- Closes a swivelling wheel carrier from below and keeps its axle in.
- Datum: the swivel axis, and the axle's height as 0. The floor is at -15.
- Upper half: round, 76 mm across, with walls 1.6 mm thick. It has cross walls 21.4 to 23 mm to each side of the centre, with half bearings for the 4 mm axle.
- Two 5.5 mm bosses on it reach down to -1.5, 26 mm ahead of and behind the centre, with 2.1 mm pilot holes 9.5 mm deep.
- Wheels: 30 x 8 mm, centred 28 mm to each side, and they must reach the floor.
- A greased gear 21.1 mm across turns on the axle near the centre.
- Must clear 1 mm tile edges.
- The tyres pull with up to 8 N. It holds the axle when the robot is lifted.
- Owners take it off to clear hair.
- Wet underneath; 200,000 a year.

Owners will remove this cover, so two screws hold it and the axle's bearings split at its rim. It carries little weight, and ABS will do.

It is a shallow dish, 76 mm across at the joint. The underside is at -12.6 mm, which leaves 2.4 mm over the floor. The floor wall is 1.6 mm thick and passes 0.45 mm under the gear, so it can't rise much.

Two slots, 23.5 x 9.4 mm, let the wheels through with 0.7 mm on each side. Between them the dish is closed. Cross walls meet those of the upper half, keep grease in and water out, and carry the lower half bearings, bored for 4.2 mm.

Two towers 9 mm across have sockets 1.5 mm deep that fit over the bosses and centre the cover. The screw heads sit deep inside the towers, under 1.6 mm of wall, well clear of the floor. Everything is drafted but the screw holes, which are only 1.6 mm long, and all of it opens straight up or down, slots included.

CAD program (build123d, mm):

```python
"""Turret cover. Z is the swivel axis; z = 0 is the floor, so the axle's height is z = 15."""

import math
from build123d import *

THIN_WALL = 1.6
DRAFT = 1.0
RIB_DRAFT = 0.6
RUNNING_PLAY = 0.2  # on the diameter
BOSS_D = 5.5
CLEARANCE_D = 2.9
HEAD_ROOM_D = 5.8
TOWER_D = 9
WELL_D = 80
AXLE_D = 4
TURRET_D = WELL_D - 4
TURRET_BOTTOM_Z = 2.4
TURRET_SCREW_X = 26
WHEEL_D, WHEEL_WIDTH, TRACK, WHEEL_SIDE_GAP = 30, 8, 56, 1
AXLE_Z = WHEEL_D / 2
PARTITION_Y = (TRACK - WHEEL_WIDTH) / 2 - WHEEL_SIDE_GAP  # the wet side of the walls that shut the gears in
BEARING_WIDTH, BEARING_T = 8, 3
SPIGOT, WHEEL_SLOT = 1.5, (23.5, 9.4)


def lean(height, angle=DRAFT):
    """How far a drafted face moves over that height."""
    return height * math.tan(math.radians(angle))


def level(z):
    return Plane.XY.offset(z)


def outline(*corners, plane=Plane.XZ):
    """A sketch through corners (u, v), or (u, v, radius) where they are rounded; in XZ it is a half section to revolve."""
    with BuildSketch(plane) as sketch:
        with BuildLine():
            Polyline([corner[:2] for corner in corners], close=True)
        make_face()
        for u, v, radius in (corner for corner in corners if len(corner) == 3):
            fillet(sketch.vertices().sort_by_distance((u, v, 0))[0], radius)
    return sketch.sketch


def circles(z, diameter, places=((0, 0),)):
    with BuildSketch(level(z)) as sketch:
        with Locations(*places):
            Circle(diameter / 2)
    return sketch.sketch


def rectangles(z, length, width, places, radius=0, turn=0):
    with BuildSketch(level(z)) as sketch:
        with Locations(*places):
            if radius:
                RectangleRounded(length, width, radius, rotation=turn)
            else:
                Rectangle(length, width, rotation=turn)
    return sketch.sketch


def drafted(sketch, height, widening, mode):
    """Extrudes a level sketch by height and drafts its sides from the sketch's plane."""
    with BuildPart(mode=Mode.PRIVATE) as prism:
        extrude(sketch, height, dir=(0, 0, 1))
    root = level(sketch.faces()[0].center().Z)
    angle = -widening * math.copysign(1, height)
    add([solid.draft(solid.faces().filter_by(Plane.XY, reverse=True), root, angle) for solid in prism.solids()], mode=mode)


def draw_down(sketch, depth, widening=RIB_DRAFT, mode=Mode.ADD):
    drafted(sketch, -depth, widening, mode)


def draw_up(sketch, height, widening=RIB_DRAFT, mode=Mode.ADD):
    drafted(sketch, height, widening, mode)


TURRET_SCREWS = [(TURRET_SCREW_X, 0), (-TURRET_SCREW_X, 0)]


def partitions(to_z):
    """The walls of a turret half that keep the wet wheels apart from the greased gears, from the axle's height to to_z, each with a half bearing."""
    with BuildSketch(level(AXLE_Z)) as walls:
        with GridLocations(0, 2 * PARTITION_Y - THIN_WALL, 1, 2):
            Rectangle(TURRET_D, THIN_WALL)
        with GridLocations(0, 2 * PARTITION_Y - BEARING_T, 1, 2):
            Rectangle(BEARING_WIDTH, BEARING_T)
        Circle(TURRET_D / 2 - 1, mode=Mode.INTERSECT)
    drafted(walls.sketch, to_z - AXLE_Z, RIB_DRAFT, Mode.ADD)
    with Locations((0, 0, AXLE_Z)):
        Cylinder((AXLE_D + RUNNING_PLAY) / 2, TRACK, rotation=(90, 0, 0), mode=Mode.SUBTRACT)


TURRET_SCREW_Z = AXLE_Z - SPIGOT - THIN_WALL


def wheel_slots():
    return rectangles(TURRET_BOTTOM_Z, *WHEEL_SLOT, [(0, side * TRACK / 2) for side in (1, -1)], 1)


outer_r, taper, floor_z = TURRET_D / 2, lean(AXLE_Z - TURRET_BOTTOM_Z), TURRET_BOTTOM_Z + THIN_WALL
with BuildPart() as cover:
    revolve(outline((0, TURRET_BOTTOM_Z), (outer_r - taper, TURRET_BOTTOM_Z, 2), (outer_r, AXLE_Z), (outer_r - THIN_WALL, AXLE_Z),
                    (outer_r - taper - THIN_WALL, floor_z, 0.5), (0, floor_z)), Axis.Z)
    partitions(floor_z - 0.3)
    # Towers that take the turret's bosses and sink the screws
    draw_down(circles(AXLE_Z, TOWER_D, TURRET_SCREWS), AXLE_Z - floor_z)
    draw_up(circles(AXLE_Z - SPIGOT, BOSS_D + RUNNING_PLAY, TURRET_SCREWS), SPIGOT, 5, Mode.SUBTRACT)
    draw_down(circles(TURRET_SCREW_Z, HEAD_ROOM_D, TURRET_SCREWS), TURRET_SCREW_Z - TURRET_BOTTOM_Z, mode=Mode.SUBTRACT)
    extrude(circles(TURRET_SCREW_Z, CLEARANCE_D, TURRET_SCREWS), THIN_WALL, mode=Mode.SUBTRACT)
    draw_up(wheel_slots(), THIN_WALL, DRAFT, Mode.SUBTRACT)

result = cover.part
```
